Inside a robot joint, this part links reducer, motor and housing, and holds the rotor's front bearing. z = 0 is the reducer's rear face, positive toward the motor.

- Reducer: 70 mm locating bore; twelve M4 threads on a 79 mm circle, first at 15°. Its wave generator turns below z = -3.
- Bearing: 25 x 37 x 7 mm, front at z = 1.
- Motor can: seats at z = 10, with an 84 mm spigot down to z = 8.2. On a 95 mm circle, three M4 screws at 0°, 120° and 240° reach z = 3.5; six M6 screws from the housing, first at 30°, reach z = 2; a 6 mm dowel at 180° reaches z = 5.5.
- Output screws on a 99 mm circle, in front, must be reachable from behind with a 3 mm hex key.
- Housing bore 108 mm. Peak torque 157 N m. 600 a year.

Everything here must run true to one axis, so the part is turned from 6061-T6, with the locating boss, bearing seat and can's recess concentric. The boss enters the reducer by 2 mm and stays 1 mm clear of the wave generator. The disc is 106 mm across, 1 mm clear of the housing.

It is 10 mm thick at the rim, which gives the M6 screws 8 mm of thread. At about 9 kN each and friction 0.15, the six hold 385 N m, well above the 157 N m peak. The dowel mainly clocks the parts.

The reducer's screw heads sink to z = 8, so the can's spigot passes over them by 0.2 mm, with 4 mm of metal left beneath.

The bearing seat is 0.025 mm loose for retaining compound and has a 1.5 mm shoulder. Two 4.5 mm holes at 60° and 300° pass the service key; turning the output brings each screw under them.

The model, in build123d:

```python
"""Large gear plate. The mount screws draw it against the can and the housing's ledge, and so pass on the gear's torque.
Here z runs from the joint's output face, so the reducer's rear face lies at z = 44."""

import math
from types import SimpleNamespace
from build123d import *

CLEAR = {2: 2.4, 2.5: 2.9, 3: 3.4, 4: 4.5, 5: 5.5, 6: 6.6, 8: 9}
COUNTERBORE = {2.5: 5.2, 3: 6.2, 4: 8, 5: 9.5, 6: 11, 8: 15}
POINT = 0.3  # height of a 118 degree drill point, in diameters
LEAD_IN = 0.5
PILOT_PLAY = 0.04
RETAINER_PLAY = 0.025
CAP_LAND_H = 0.7
CODE_GAP = 3
BOARD_T = 1.6
MOUNT_SCREWS = 6
CAN_SCREWS = 3
MOUNT_PHASE = 30
KEY_HOLE_ANGLES = (60, 300)
DRIVE_DOWEL_ANGLE = 180
DRIVE_DOWEL_OUT = 3.5


def joint_size(**sizes):
    """One size of joint. z runs from the output face to the cap, and the side port looks along +x."""
    j = SimpleNamespace(**sizes)
    j.face_phase, j.dowel_angle = 180 / j.face_n, 720 / j.face_n
    j.shaft_d, j.bearing_d, j.bearing_w = j.bearing
    j.tail_d, j.tail_bearing_d, j.tail_w = j.tail_bearing
    j.tube_bore, j.tube_seat, j.flats = j.tube_d - 2 * j.tube_wall, j.tube_d - 1, j.shaft_end - 1
    j.code_hub_d = j.tail_d + 4.5
    j.cam_top = j.gear_top - 3
    j.cam_z = j.cam_top - j.cam_h
    j.front_bearing = j.gear_top + 1
    j.plate_floor = j.front_bearing + j.bearing_w
    j.plate_top = j.plate_floor + 2
    j.ledge = j.plate_top + j.can_flange_t
    j.mount_seat = j.ledge + j.ledge_t
    j.stack_z = j.plate_top + 1 + j.winding_h
    j.stack_top = j.stack_z + j.stack_h
    j.rear_bearing = j.stack_top + j.winding_h + 2
    j.can_top = j.rear_bearing + j.bearing_w + 2
    j.disc_z = j.can_top + 2
    j.brake_top = j.can_top + j.brake_h
    j.shaft_top = j.brake_top + 4
    j.tail_top = j.shaft_top - 3
    j.tail_z = j.tail_top - j.tail_w
    j.code_z = j.shaft_top + 2
    j.board_z = j.code_z + CODE_GAP
    j.board_top = j.board_z + BOARD_T
    j.tube_top = j.board_z + 0.5
    j.dowel_z = j.ledge + DRIVE_DOWEL_OUT - j.drive_dowel[1]
    j.cap_z = j.length + CAP_LAND_H
    j.port = Pos(j.port_out, 0, j.port_at) * Rot(0, 90, 0)
    return j


LARGE = joint_size(
    name="Large", d=116, length=131, port_at=72, port_out=66, blend=7, ring_bore=98, cap_pcd=106.5, cap_n=4, cap_m=2.5, cap_screw=10,
    bore=108, port_ring=13, way_w=28, lug_w=8, lug_h=12, seal_d=112, seal_h=4,
    face_pcd=99, face_n=10, face_m=4, face_screw=14, face_depth=8.5, pilot=88, dowel=(4, 10),
    flange_d=107, flange_t=7, hub_d=26, hub_h=6, tube_d=16, tube_wall=1.5, tail_bearing=(15, 21, 4), tail_name="6702", shaft_seal_d=22,
    gear_d=90, gear_top=44, roller_d=70, roller_top=21, pitch_d=64, cam_h=11, gear_pilot=70,
    out_pcd=50, out_n=8, out_m=6, out_screw=16, gear_pcd=79, gear_n=12, gear_phase=15, gear_m=4, gear_screw=10,
    plate_d=106, can_d=82, can_pilot=84, can_flange_t=10, can_pcd=95, can_m=4, can_screw=12,
    ledge_t=7, mount_m=6, mount_hole=6.6, mount_screw=25, drive_dowel=(6, 18),
    bearing=(25, 37, 7), bearing_name="6805", shaft_bore=19, shaft_end=24, hub_tight=0.03, rotor_seat=28, collar_d=33,
    stator_d=76, rotor_d=42, stack_h=16, winding_h=4, slots=18, poles=16,
    brake_d=60, brake_h=15, brake_pcd=52, brake_seat=10, brake_screw=16, small_m=3, standoff_af=5, standoff_pcd=67, lead_hole=6,
    code_d=(33, 44), board_d=96, notch_x=35, notch_w=28, amps=7)
CUT = Mode.SUBTRACT


def outline(points, plane=Plane.XZ, radius=0):
    with BuildSketch(plane) as sketch:
        with BuildLine():
            Polyline(*points, close=True)
        make_face()
        if radius:
            fillet(sketch.vertices(), radius)
    return sketch.sketch


def turned(profile, mode=Mode.ADD):
    """Revolves (radius, z) points about z."""
    revolve(outline(profile), Axis.Z, mode=mode)


def broken(*points):
    """A profile from (radius, z) corners; a third number chamfers that corner."""
    out = []
    for before, corner, after in zip(points[-1:] + points[:-1], points, points[1:] + points[:1]):
        if len(corner) == 2:
            out.append(corner)
            continue
        for other in (before, after):
            share = corner[2] / math.dist(corner[:2], other[:2])
            out.append((corner[0] + (other[0] - corner[0]) * share, corner[1] + (other[1] - corner[1]) * share))
    return out


def circle_of(pcd, count, z=0, phase=0):
    return [Rot(0, 0, phase + 360 * k / count) * Pos(pcd / 2, 0, z) for k in range(count)]


def sink(seats, profile):
    """Cuts a round hole of that (radius, z) profile at each seat."""
    tool = Solid.revolve(outline(profile).face(), 360, Axis.Z)
    with Locations(*seats):
        add(tool, mode=CUT)


def drilled(seats, d, depth, point=False):
    sink(seats, [(0, 0), (d / 2, 0), (d / 2, -depth), (0, -depth - POINT * d * point)])


def mount_screws(j, z=0):
    return circle_of(j.can_pcd, MOUNT_SCREWS, z, MOUNT_PHASE)


def gear_screws(j, z=0):
    return circle_of(j.gear_pcd, j.gear_n, z, j.gear_phase)


def key_holes(j, z=0):
    """For service: with the brake released or taken off, a long key reaches each face screw through these as the output is turned."""
    return [Rot(0, 0, angle) * Pos(j.face_pcd / 2, 0, z) for angle in KEY_HOLE_ANGLES]


def drive_dowel(j, z=0):
    """Clocks gear plate, motor can and housing to each other."""
    return circle_of(j.can_pcd, 1, z, DRIVE_DOWEL_ANGLE)


def reamed(seats, d, depth):
    core = d - 0.2
    sink(seats, [(0, 0), (d / 2, 0), (d / 2, -depth), (core / 2, -depth), (core / 2, -depth - 1), (0, -depth - 1 - POINT * core)])


def gear_plate_profile(j):
    seat, boss, rim, low = (j.bearing_d + RETAINER_PLAY) / 2, (j.gear_pilot - PILOT_PLAY) / 2, j.plate_d / 2, j.gear_top - 2
    return broken((seat - 1.5, low), (boss, low, LEAD_IN), (boss, j.gear_top), (rim, j.gear_top, LEAD_IN), (rim, j.plate_top, LEAD_IN),
                  (j.can_pilot / 2, j.plate_top, 0.3), (j.can_pilot / 2, j.plate_floor), (seat, j.plate_floor, LEAD_IN), (seat, j.front_bearing), (seat - 1.5, j.front_bearing))


j = LARGE

thick = j.plate_top - j.gear_top
with BuildPart() as plate:
    turned(gear_plate_profile(j))
    drilled(gear_screws(j, j.plate_top), COUNTERBORE[j.gear_m], j.plate_top - j.plate_floor + j.gear_m)
    drilled(gear_screws(j, j.plate_top), CLEAR[j.gear_m], thick)
    drilled(circle_of(j.can_pcd, CAN_SCREWS, j.plate_top), j.can_m, thick)
    drilled(mount_screws(j, j.plate_top), j.mount_m, thick)
    drilled(key_holes(j, j.plate_top), CLEAR[j.face_m], thick)
    reamed(drive_dowel(j, j.plate_top), j.drive_dowel[0], j.plate_top - j.dowel_z)

result = plate.part
```
